A rope hoist's cast housing is open at one end, and this part closes it and carries the drum's bearing. Datum: the drum's axis and the housing's flange face; places are given right and up from the axis, seen from outside. The flange has a 208 mm bore and four M6 threads on a 232 mm circle, at 45° to the upright. The bearing, 68 × 15 mm, reaches from 5 mm outside the face to 10 mm inside, and its outer ring must float endways. It takes 1.7 kN at peak. A sheet guard of 99 mm inner radius starts 5 mm inside. Two 6 mm rod ends enter at (113, −6) and (107, −50), and a sliding M8 bolt passes at (111, −28). An electronics tray (M5 at ±55, 20 and 52 up), a resistor (M4 at ±40, 76 up) and an M8 switch at (59, −33) mount from outside. The rope must be changeable from outside, with only the plastic end cover off that closes over the shield: its clamp sits at 68 mm radius, the drum's edge at 94.5 mm. The drum ends 26 mm inside the face; its clamp and screws reach back to 14.7 mm inside, and out to 87.3 mm radius. 500 a year.

Nearly every feature is round about one axis, so I turn it from a slice of 6061-T6 bar. The pilot, 207.85 mm, and the bearing seat are cut in one chucking, so only the pilot's 0.15 mm play in its bore can set the drum off the housing's axis, by about 0.075 mm.

The flange is 252 mm across and 10 mm thick; the hub behind it makes the disc 20 mm thick and backs the full bearing. The seat is bored 0.3 mm deeper than the bearing needs, which lets the outer ring float. A lip with a 60 mm bore keeps the bearing in.

A rim 8 mm thick stands 8 mm further in, and the guard wraps round it, held by three radial M4 screws.

For rope changes I mill a sector window from 46 to 101 mm radius over 108 degrees. It bares both the clamp and the groove's edge, and its 10 mm corners suit the cutter. The sliding bolt gets an 11 mm hole, so it never rubs.

CAD program (OpenSCAD, mm):

```openscad
/*
End shield. Closes the drum's room, and carries its near bearing, the drum guard, the guide rods and the tray.
The origin is on the drum's axis, 74 mm inside the housing's flange face, which lies at y = -74; y runs into the housing and z up.
*/

$fn = 96;
FINE = 180;  // facets of the large radii
EPS = 0.01;

SIDES = [-1, 1];

function polar(radius, angle) = radius * [cos(angle), sin(angle)];
function circle_of(count, radius, first = 0) =
    [for (k = [0 : count - 1]) polar(radius, first + 360 * k / count)];

PITCH = [[4, 0.7], [5, 0.8]];
CLEAR_6 = 6.6;
ROPE_X = 95;
FLANGE_Y = -74;
UPPER_LIMIT = -80;
PAYOUT = ROPE_X * PI / 180;
DRUM_BEARING = [40, 68, 15];
NEAR_BEARING_Y = -79;
END_FLOAT = 0.3;
SHIELD_Y = -84;
SHIELD_D = 252;
SHIELD_PILOT = 208;
SHIELD_SCREWS = circle_of(4, 116, 45);
GUARD_R = 99;
GUARD_T = 1.52;
GUARD_Y = -69;
GUARD_SCREW_Y = -61;
GUARD_SCREW_ANGLES = [40, 176, 310];
GUIDE_BOLT = [111, -28];
FLAG_HOLE = 11;
GUIDE_RODS = [[113, -6], [107, -50]];
ROD_END = 6;
CLAMP = [30, 36, 8];
CLAMP_R = 68;
INDEX_SENSOR = polar(CLAMP_R, round(atan2(CLAMP[0] / 2, CLAMP_R) - UPPER_LIMIT / PAYOUT) - 90);
WINDOW_R = [46, 101];  // it bares the clamp, the drum's edge and the groove's mouth
WINDOW_ARC = [190, 298];
WINDOW_CORNER = 10;
TRAY_SCREWS = [for (i = SIDES, z = [20, 52]) [i * 55, z]];
RESISTOR_Z = 76;
RESISTOR_SCREW = 40;
RESISTOR_SCREWS = [for (i = SIDES) [i * RESISTOR_SCREW, RESISTOR_Z]];

seat = DRUM_BEARING[1];
width = DRUM_BEARING[2];
face = FLANGE_Y;
hub = NEAR_BEARING_Y + width;
inner = GUARD_SCREW_Y + 5;
edge = 0.5;  // lead-in on each edge that stands out


// Shapes are drawn in x and z, with y as their height.
module across() {
    rotate([90, 0, 0]) mirror([0, 0, 1]) children();
}

// Holes from the outer face into the shield.
module drill(places, d, depth) {
    for (p = places)
        translate([p[0], p[1], SHIELD_Y - EPS])
            cylinder(d = d, h = depth + EPS);
}

// Blind threads, drilled three pitches deeper.
module tap(places, d, depth) {
    pitch = lookup(d, PITCH);
    drill(places, round(10 * (d - pitch + 0.01)) / 10, depth + 3 * pitch);
    drill(places, d, depth);
}

// The rope is changed through here, with only the end cover off.
module rope_window() {
    offset(r = WINDOW_CORNER) offset(delta = -WINDOW_CORNER)
        difference() {
            intersection() {
                polygon([[0, 0], polar(SHIELD_D, WINDOW_ARC[0]), polar(SHIELD_D, WINDOW_ARC[1])]);
                circle(r = WINDOW_R[1], $fn = FINE);
            }
            circle(r = WINDOW_R[0], $fn = FINE);
        }
}

// Half the section of the turned piece: radius and y.
module section() {
    flange = SHIELD_D / 2;
    pilot = (SHIELD_PILOT - 0.15) / 2;
    lip = seat / 2 - 4;
    bore = seat / 2;
    room = GUARD_R - 8;
    shoulder = NEAR_BEARING_Y - END_FLOAT;
    polygon([
        // outside
        [flange - edge, SHIELD_Y], [flange, SHIELD_Y + edge],
        [flange, face - edge], [flange - edge, face],
        [pilot, face], [pilot, GUARD_Y - edge], [pilot - edge, GUARD_Y],
        [GUARD_R, GUARD_Y], [GUARD_R, inner - edge], [GUARD_R - edge, inner],
        // inside
        [room + edge, inner], [room, inner - edge], [room, hub],
        [bore + edge, hub], [bore, hub - edge], [bore, shoulder],
        [lip + edge, shoulder], [lip, shoulder - edge],
        [lip, SHIELD_Y + edge], [lip + edge, SHIELD_Y]
    ]);
}

module guard_screws() {
    for (angle = GUARD_SCREW_ANGLES)
        rotate([0, 0, angle])
            translate([GUARD_R + GUARD_T, 0, GUARD_SCREW_Y])
                rotate([0, -90, 0])
                    cylinder(d = 4, h = 11);
}

module shield() {
    across() difference() {
        rotate_extrude($fn = FINE) section();

        drill(SHIELD_SCREWS, CLEAR_6, face - SHIELD_Y + EPS);
        drill(GUIDE_RODS, ROD_END, face - SHIELD_Y + EPS);
        drill([GUIDE_BOLT], FLAG_HOLE, face - SHIELD_Y + EPS);

        translate([0, 0, SHIELD_Y - EPS])
            linear_extrude(height = inner - SHIELD_Y + 2 * EPS) rope_window();

        drill([INDEX_SENSOR], 8, hub - SHIELD_Y + EPS);
        tap(TRAY_SCREWS, 5, 12);
        tap(RESISTOR_SCREWS, 4, 10);
        guard_screws();
    }
}

shield();
```
